This is the lower half of a drone's slide-in battery pack. Measure x back from the pack's front end, y from the centre to the drone's left, and z up from the rails it slides on. The bay is 28.1 mm wide and 13.5 mm high, the rails lie 12.4 mm either side of centre, and its mouth is at x 77.8, with a notch 1.8 mm wide and 1.2 mm deep in the floor at y 7. The lid meets this half at z 6.75, and its top lies at z 13.3. Inside go a 55 x 25 x 10 mm lithium cell from x 12, with a 20 mm wide head 3 mm long in front; a contact socket 11 x 5 mm at the front, centred on z 6.75; and a 0.8 mm charge board with its underside at z 4.7, holes at x 72.6, y ±10.3, a USB socket 7.5 x 2.5 mm facing back at x 83.4, z 6.75, and a charge lamp at x 80.2, y 5.9, which shines out backward at z 6.75. Users pull it out by hand, and it must not go in upside down. 100,000 a year; fire safety matters.

A lithium cell calls for a flame-retardant case, so I mould this in PC-ABS of V0 grade with 1.0 mm walls. The body is 27.6 mm wide, which leaves 0.25 mm a side in the bay. A narrower grip, 17.6 mm wide, stands 6 mm out of the mouth, with two low ridges underneath for the thumb.

A key 1.2 mm wide and 1 mm high runs under the front at y 7 and passes the notch. Turned over, the pack would be 14.2 mm high at the key and could not enter a 13.5 mm bay.

Ribs hold the cell endways with 0.2 mm of play at each end, and others locate the contact socket. Four towers take screws from below, with the heads sunk in wells so that the underside slides freely. The rear pair also carries the charge board, so the same screws clamp it. Notches in the rim admit both sockets and a charge lamp.

The part in CadQuery (millimetres):

```python
"""Battery base, in the drone's coordinates: x points forward, with the pack's front end at x = 15, y to the drone's left, and the rails' tops are at z = 7.25."""

import math
import cadquery as cq

SEAT = 1.2
RIB = 1.0
DRAFT, PIN_DRAFT = 1.0, 0.7
CLEAR, HEAD, BOSS = 1.6, 2.7, 3.2  # thread-forming screws
TAIL_X = -62.8
CELL_SIZE, CELL_HEAD, CELL_X = (55, 25, 10), (3, 20, 6), -24.5  # the pouch, and its protection circuit
CELL_BACK, CELL_FRONT = CELL_X - CELL_SIZE[0] / 2, CELL_X + CELL_SIZE[0] / 2
CASE_WALL = 1.0
CASE_HALF = 13.8
CASE_FRONT = 15
CASE_BOTTOM = 7.35
CASE_SPLIT = 14
CELL_Z = CASE_BOTTOM + CASE_WALL  # taped to the floor, with 1.2 above it to swell into
GRIP_X, GRIP_HALF = TAIL_X - 6, 8.8
PACK_KEY_Y, PACK_KEY = 7, (16, 1.2, 1)
LATCH_HALF = 6.5
LATCH_SLIT = 1.1
LATCH_TIP = GRIP_X + CASE_WALL + LATCH_SLIT + 0.1
CONTACT_HALF = 5.5
CONTACT_HEIGHT = 5
SOCKET_BACK = CASE_FRONT - 5.7
USB_SIZE = (5, 7.5, 2.5)
CHARGER_Z = CASE_SPLIT - 2.05
CHARGE_LAMP = (GRIP_X + 3.6, 5.9)
CASE_SCREWS = [(-57.6, 10.3, CHARGER_Z), (10.3, 10.3, CASE_SPLIT - 0.8)]
CASE_TOWER_D = 5.3


def slope(degrees):
    return math.tan(math.radians(degrees))


def drafted(x0, x1, y0, y1, z0, z1, corner=0, draft=DRAFT, inset=0):
    """A prism with this outline at z0, which narrows toward z1; a negative draft widens it."""
    sections = []
    for z, by in ((z0, inset), (z1, inset + slope(draft) * abs(z1 - z0))):
        section = cq.Sketch().rect(x1 - x0 - 2 * by, y1 - y0 - 2 * by)
        if corner:
            section = section.vertices().fillet(corner - by)
        sections.append(section.moved(cq.Location(cq.Vector((x0 + x1) / 2, (y0 + y1) / 2, z))))
    return cq.Workplane("XY").placeSketch(*sections).loft(ruled=True)


def peg(x, y, d, z0, z1, draft=PIN_DRAFT):
    """A round boss or core pin of diameter d at z0, which narrows toward z1."""
    length = abs(z1 - z0)
    way = cq.Vector(0, 0, 1 if z1 > z0 else -1)
    return cq.Workplane(obj=cq.Solid.makeCone(d / 2, d / 2 - slope(draft) * length, length, cq.Vector(x, y, z0), way))


def both(solid):
    return solid.union(solid.mirror("XZ"))


def rib(x0, x1, y0, y1, top, foot):
    """A rib that has this outline at its free edge, and thickens toward its foot."""
    return drafted(x0, x1, y0, y1, top, foot, draft=-PIN_DRAFT)


def case_body(z, inset=0):
    """The pack, and the grip that stands out of the tail."""
    pack = drafted(TAIL_X, CASE_FRONT, -CASE_HALF, CASE_HALF, CASE_SPLIT, z, 1.8, PIN_DRAFT, inset)
    grip = drafted(GRIP_X, TAIL_X + 6, -GRIP_HALF, GRIP_HALF, CASE_SPLIT, z, 1.4, PIN_DRAFT, inset)
    return pack.union(grip)


def case_notch(x, y, half, deep):
    """An opening in the rim of the base."""
    return rib(x - 2, x + 2, y - half, y + half, CASE_SPLIT - deep, CASE_SPLIT + 1)


inner, (length, width, tall) = CASE_HALF - CASE_WALL / 2, PACK_KEY

# hollow case, open at the rim for both sockets and the charge lamp
base = (
    case_body(CASE_BOTTOM)
    .cut(case_body(CELL_Z, CASE_WALL))
    .cut(case_notch(CASE_FRONT, 0, CONTACT_HALF + 0.05, CONTACT_HEIGHT / 2 + 0.02))
    .cut(case_notch(GRIP_X, 0, USB_SIZE[1] / 2 + 0.1, USB_SIZE[2] / 2 + 0.1))
    .cut(case_notch(GRIP_X, CHARGE_LAMP[1], 0.65, 0.65))
)

# ribs around the cell, the socket and the charger
base = (
    base.union(both(rib(CELL_BACK - 1.2, CELL_BACK - 0.2, 7.6, inner, CASE_SPLIT - 1, CELL_Z)))
    .union(both(rib(CELL_FRONT + 0.2, CELL_FRONT + 1.2, CELL_HEAD[1] / 2 + 0.3, inner, CASE_SPLIT - 1, CELL_Z)))
    .union(both(rib(SOCKET_BACK - 1.1, SOCKET_BACK - 0.1, 4.7, CASE_SCREWS[1][1], CASE_SPLIT - 0.1, CELL_Z)))
    .union(both(rib(SOCKET_BACK - 0.5, CASE_FRONT - 0.5, 4.8, 5.8, CASE_SPLIT - CONTACT_HEIGHT / 2 - 0.02, CELL_Z)))
    .union(both(rib(GRIP_X + 0.5, GRIP_X + 4, 5.5, 6.5, CHARGER_Z, CELL_Z)))
)

# screw towers
for (x, y, _), top in zip(CASE_SCREWS, (CHARGER_Z, CASE_SPLIT)):
    tower = peg(x, y, CASE_TOWER_D, top, CELL_Z, -PIN_DRAFT)
    base = base.union(both(tower.union(rib(x - 1.8, x + 1.8, y, inner, top, CELL_Z))))

x, y, z = CASE_SCREWS[1]
base = base.cut(both(peg(x, y, BOSS + 0.1, z, CASE_SPLIT, -5)))  # the lid's front bosses locate here

# wells for the screw heads, and clearance holes
for x, y, z in CASE_SCREWS:
    well = peg(x, y, HEAD + 0.3, z - SEAT, CASE_BOTTOM - 1, -PIN_DRAFT)
    hole = cq.Workplane("XY", origin=(x, y, z)).circle(CLEAR / 2).extrude(-SEAT)
    base = base.cut(both(well)).cut(both(hole))

# key under the pack
base = base.union(
    drafted(
        CASE_FRONT - 0.5 - length, CASE_FRONT - 0.5,
        PACK_KEY_Y - width / 2, PACK_KEY_Y + width / 2,
        CASE_BOTTOM, CASE_BOTTOM - tall,
    )
)

# the thumb's two ridges under the grip
for x in (LATCH_TIP, LATCH_TIP + 2.1):
    base = base.union(drafted(x, x + RIB, -LATCH_HALF, LATCH_HALF, CASE_BOTTOM, CASE_BOTTOM - 0.5, draft=10))

result = base
```
